- Closes the front of a camera housing and holds two windows.
- Datum: the centre of the housing's open end, x to the right, z up.
- Housing: 208 × 90 outside, corner radius 16, wall 2.5. M3 threads at x = ±92, z = ±33, in seats flush with the open end.
- Seal: foam tape 2.5 wide and 2 thick on the housing's wall, to be squeezed by about 30%.
- Glass window: 70 × 58 × 3, corner radius 6, centred at x = 46. The lens behind it is 46 across.
- Thermal window: comes in its own round holder at x = -44, with a 62 spigot, 5 long, and an 80 flange in front.
- Load: a wiper or lamp of up to 0.5 kg may hang on the plate.
- Dust, damp and methane; no static charge.
- 40 needed each year.

Two openings, a stepped seat and a seal recess in a thin plate would need milling from both faces. Printed in PA12 powder, they come with the shape at no extra cost, and 40 a year pays for no mould. Dissipative black paint (under 1 GΩ), earthed through the screws, deals with static.

The plate follows the housing's outline and is 5 mm thick, the length of the round holder's spigot. Along the back edge a recess 2.5 mm wide and 1.4 mm deep takes the foam tape. When the plate touches its screw seats, the 2 mm tape is squeezed by 30% there and cannot be crushed further. The screws lie inside the tape, so they go in with sealant along the whole thread, which fills the 0.2 mm gap round them in the plate. The undersides of the heads stay clean, since they must touch the paint to earth it.

Besides the four corner screws, one screw holds the middle of each long side, at x = 0, z = ±36. Corner screws alone would stand 184 mm apart there and not keep the squeeze. Foam that presses with about 0.05 MPa pushes on each side with 2.5 × 184 × 0.05 = 23 N. Under both sides' 46 N a plain 90 × 5 mm strip of PA12 (1700 MPa) would bow by 2.3 mm; glass and holder stiffen the plate only in places, and the tape has just 0.6 mm of squeeze to lose. Half the span cuts the strip's bow to a sixteenth, about 0.15 mm, and as the plate runs on over the middle screws, only 0.4 of that is left, 0.06 mm. The tape keeps 0.54 of its 2 mm, or 27%. Glass and holder, both cemented in, make up for the stiffness that their openings take. The housing's designer is asked for two more M3 threads behind the middle holes, in seats flush with the open end.

The glass lies in a pocket 3.2 mm deep, 0.2 mm below the face, on a ledge almost 4 mm wide for the cement. The 63 × 51 mm opening clears the 46 mm lens. A 62.5 mm hole takes the holder, which is cemented in too. Six M3 screws share the 5 N payload, whose own fixing points are still missing. The front edge has a 1.5 mm chamfer.

CAD program (FreeCAD, mm):

```python
"""Face plate. The origin is the brief's datum; x runs to the right, y up (the brief's z) and z forward, out of the housing."""

import FreeCAD as App
import Part
from FreeCAD import Vector

SIDES = (-1, 1)  # the two sides of an axis
CLEARANCE = {3: 3.4, 4: 4.5, 5: 5.5, 6: 6.6, 8: 9, 10: 11, 12: 12.5}
SHELL_WALL = 2.5
SEAM = 1.4
CAMERA_SECTIONS = [(0, 84, 47), (-62, 84, 50), (-104, 103, 48), (-175, 104, 45)]  # the housing's sections: place along its depth, half-width, half-height; the last is the open end
CAMERA_FRONT, CAMERA_FRONT_X, CAMERA_FRONT_H = CAMERA_SECTIONS[-1]
CAMERA_EDGE, FACE_T = 16, 5
FACE_SCREWS = (92, 33)
MIDDLE_SCREWS = [(0, -36), (0, 36)]  # keep the tape squeezed halfway along the long sides
THERMAL_X = -44
ZOOM_X = 46
BEZEL_SPIGOT = 62
WINDOW = (70, 58, 3)


def corners(x, y, centre=(0, 0)):
    return [(centre[0] + a * x, centre[1] + b * y) for a in SIDES for b in SIDES]


def centred(w, h, radius, z, height, at=(0, 0)):
    """A block with rounded corners, centred on at and standing on z."""
    block = Part.makeBox(w, h, height, Vector(at[0] - w / 2, at[1] - h / 2, z))
    upright = [e for e in block.Edges if abs(e.Vertexes[0].Z - e.Vertexes[-1].Z) > height / 2]
    return block.makeFillet(radius, upright)


def drill(points, d):
    """Cutters for holes right through the plate."""
    return [Part.makeCylinder(d / 2, FACE_T + 2, Vector(x, y, -1)) for x, y in points]


def face_rim():
    """The end of the housing's wall, where the foam tape lies."""
    x, z, w = 2 * CAMERA_FRONT_X, 2 * CAMERA_FRONT_H, SHELL_WALL
    outer = centred(x, z, CAMERA_EDGE, 0, SEAM)
    return outer.cut(centred(x - 2 * w, z - 2 * w, CAMERA_EDGE - w, -1, SEAM + 2))


w, h, t = WINDOW
part = centred(2 * CAMERA_FRONT_X, 2 * CAMERA_FRONT_H, CAMERA_EDGE, 0, FACE_T)
part = part.makeChamfer(1.5, [e for e in part.Edges if e.CenterOfMass.z > FACE_T - 0.01])
part = part.cut(face_rim())

cutters = drill([(THERMAL_X, 0)], BEZEL_SPIGOT + 0.5)
cutters.append(centred(w + 0.6, h + 0.6, 6.3, FACE_T - t - 0.2, t + 1.2, (ZOOM_X, 0)))
cutters.append(centred(w - 7, h - 7, 5.5, -1, FACE_T + 2, (ZOOM_X, 0)))
cutters += drill(corners(*FACE_SCREWS) + MIDDLE_SCREWS, CLEARANCE[3])
for cutter in cutters:
    part = part.cut(cutter)

result = part
Part.show(result)
```
